Design the hub that joins two folding blades to a drone motor. The datum is the motor's top face, on the rotor's axis.

- Motor: a 23.94 mm pilot 3 mm high, with a shaft head inside its width up to 4.5 mm; four M3 threads, 5.5 mm of metal, on a 17.5 mm radius at 60, 120, 240 and 300 degrees.
- Blades: each turns on an upright 8 mm pin, 44 mm from the axis. Its root is 26 mm across, its neck 24 mm wide. Root and washers need 9.2 mm of height. Each blade must swing at least 90 degrees both ways, then stop.
- A tie plate above the roots holds the pins' upper ends. Two M5 screws, 25 mm from the axis, hold it down.

Each blade pulls outward with about 2.4 kN at 4,100 rpm. Thrust is 147 N, torque 6 N m. Outdoors; 2,400 a year.

The blades' pull governs. Each pin is held at both ends, so the hub takes about half, 1.2 kN. A seat 7 mm deep, 6.2 mm of it on the pin's full diameter, spreads that to 1,200 / (8 x 6.2) = 24 MPa, which 6061 bears easily. The seats are reamed for a press fit, and a 4.2 mm hole below each lets a worn pin be knocked out.

I mill it from flat bar in two set-ups, the second clocked on the pilot bore, so that pins and shaft stay in line. The beam is 9 mm thick and 24 mm wide, broader in the middle for the four motor screws. They see only 6 / (4 x 0.0175) = 86 N each from the torque. A 24 mm pocket, 5 mm deep, fits the pilot and clears the shaft head.

Two towers rise 9.2 mm above the beam and set the room for the roots. They carry the M5 threads for the tie plate, and their corners stop the blade necks after 97 degrees, so no separate stops are needed.

CAD program (FreeCAD, mm):

```python
"""Propeller hub. The top plate is screwed down on two towers, which also end the blades' swing."""

import FreeCAD as App
import Part
from FreeCAD import Vector

CLEAR = {3: 3.4, 4: 4.5, 5: 5.5, 6: 6.6}
PILOT_D = 24
PIVOT_R = 44
PIVOT_D = 8
PIVOT_SEAT = 7
HUB_W, HUB_FOOT, HUB_BAR, TOWER_X, TOWER_HALF = 24, 6, 9, 25, 5.5
HUB_SCREW_R, HUB_SCREW_ANGLES = 17.5, (60, 120, 240, 300)
ROOT_T = 8
BLADE_WASHER = (24, 8.2, 0.5)
BLADE_PLAY = 0.2
TOWER_TOP = HUB_BAR + ROOT_T + 2 * BLADE_WASHER[2] + BLADE_PLAY
Z = Vector(0, 0, 1)

HUB_POCKET = 5
KNOCK_OUT_D = 4.2
PIVOTS, TOWERS = [(side * PIVOT_R, 0) for side in (1, -1)], [(side * TOWER_X, 0) for side in (1, -1)]
PIVOT_PRESS = PIVOT_D - 0.02
SCREW_LAND_D = 12


def slot(length, width):
    x, r = length / 2, width / 2
    edges = [
        Part.LineSegment(Vector(-x, -r, 0), Vector(x, -r, 0)).toShape(),
        Part.Arc(Vector(x, -r, 0), Vector(x + r, 0, 0), Vector(x, r, 0)).toShape(),
        Part.LineSegment(Vector(x, r, 0), Vector(-x, r, 0)).toShape(),
        Part.Arc(Vector(-x, r, 0), Vector(-x - r, 0, 0), Vector(-x, -r, 0)).toShape(),
    ]
    return Part.Face(Part.Wire(edges))


hub = slot(2 * PIVOT_R, HUB_W).extrude(Z * HUB_BAR)
hub = hub.fuse(Part.makeBox(27, 40, HUB_BAR, Vector(-27 / 2, -40 / 2, 0))).removeSplitter()
corners = [e for e in hub.Edges if e.BoundBox.ZLength > HUB_BAR - 0.01 and abs(e.CenterOfMass.x) < 14]
hub = hub.makeFillet(3.5, corners)

towers = [
    Part.makeBox(2 * TOWER_HALF, HUB_W, TOWER_TOP, Vector(x - TOWER_HALF, y - HUB_W / 2, 0))
    for x, y in TOWERS
]
hub = hub.multiFuse(towers).removeSplitter()

cuts = [Part.makeCylinder(5 / 2, TOWER_TOP, Vector(x, y, 0)) for x, y in TOWERS]
cuts.append(Part.makeCylinder(PILOT_D / 2, HUB_POCKET))
for angle in HUB_SCREW_ANGLES:
    land = Part.makeCylinder(SCREW_LAND_D / 2, HUB_BAR, Vector(HUB_SCREW_R, 0, HUB_FOOT))
    screw = Part.makeCylinder(CLEAR[3] / 2, HUB_FOOT, Vector(HUB_SCREW_R, 0, 0))
    cuts += [s.rotated(Vector(0, 0, 0), Z, angle) for s in (land, screw)]
for x, y in PIVOTS:
    cuts.append(Part.makeCylinder(PIVOT_PRESS / 2, PIVOT_SEAT, Vector(x, y, HUB_BAR - PIVOT_SEAT)))
    cuts.append(Part.makeCylinder(KNOCK_OUT_D / 2, HUB_BAR, Vector(x, y, 0)))
for tool in cuts:
    hub = hub.cut(tool)

result = hub.removeSplitter()
Part.show(result)
```
